In the nozzle of a vacuum screwdriver, the turning bit has to be guided and an O-ring kept in place behind the airway. The seat is an 8 mm bore with a flat floor, which opens forward into the ring's 6.7 mm groove. Measured rearward from that floor, the nozzle is tapped M9 x 0.75 from 11.5 mm to its end at 16 mm. The bit's neck is 4 mm thick, turns at 800 rpm and slides 18 mm forward; at the end of that travel the taper to its 5 mm shank enters the rear of the seat by 2.5 mm. The O-ring wears and must be replaceable. About 300 a year are wanted.

A hardened steel bit turns and slides in this part, so I make it of phosphor bronze, turned and reamed. The bore is 4.1 mm, which gives 0.1 mm of play, over nearly 10 mm of length.

The rear 6 mm is opened to 5.5 mm. Without that, the taper to the bit's shank would strike the end of the bush before the feed is over.

Outside, a 7.98 mm pilot centres the bush in the 8 mm seat, and only the last 3 mm carries the M9 x 0.75 thread, so the thread holds and the pilot aligns. The front face lands on the seat's floor and closes the O-ring's groove. A slot 1.5 mm wide and 1 mm deep across the rear face takes a screwdriver: the bush comes out and frees the ring, which a pressed bush would not allow.

The part in build123d (millimetres):

```python
"""Guide bush."""

import math
from build123d import *

EDGE = 0.5
DRILL_POINT = 140
NOZZLE_THREAD = 12
GUIDE_D, GUIDE_L, GUIDE_BORE, GUIDE_LEAD_D, GUIDE_LEAD_L = 8, 16, 4.1, 5.5, 6
GUIDE_THREAD = 9
GUIDE_THREAD_L = 3
GUIDE_SLOT = (1.5, 1)
TOP = (Align.CENTER, Align.CENTER, Align.MAX)


def half_section(rows):
    """Half the section of a round piece, from rows (diameter, z), (diameter, z, chamfer) or (diameter, z, -radius)."""
    with BuildSketch(Plane.XZ) as half:
        with BuildLine():
            Polyline([(row[0] / 2, row[1]) for row in rows], close=True)
        make_face()
        for d, z, size in (row for row in rows if len(row) == 3):
            corner = half.vertices().sort_by_distance((d / 2, z, 0))[0]
            if size > 0:
                chamfer(corner, size)
            else:
                fillet(corner, -size)
    return half.sketch


def point_depth(d, angle=DRILL_POINT):
    return d / 2 / math.tan(math.radians(angle / 2))


def guide_bush_profile():
    pilot, lead, shoulder = GUIDE_D - 0.02, GUIDE_L - GUIDE_LEAD_L, GUIDE_L - GUIDE_THREAD_L
    return [(GUIDE_BORE, 0), (pilot, 0, 0.3), (pilot, shoulder), (GUIDE_THREAD, shoulder + EDGE), (GUIDE_THREAD, GUIDE_L, 0.3), (GUIDE_LEAD_D, GUIDE_L, 0.3), (GUIDE_LEAD_D, lead),
            (GUIDE_BORE, lead - point_depth(GUIDE_LEAD_D - GUIDE_BORE))]


with BuildPart() as bush:
    revolve(half_section(guide_bush_profile()), Axis.Z)
    with Locations((0, 0, GUIDE_L)):  # for a screwdriver
        Box(NOZZLE_THREAD, *GUIDE_SLOT, align=TOP, mode=Mode.SUBTRACT)

result = bush.part
```
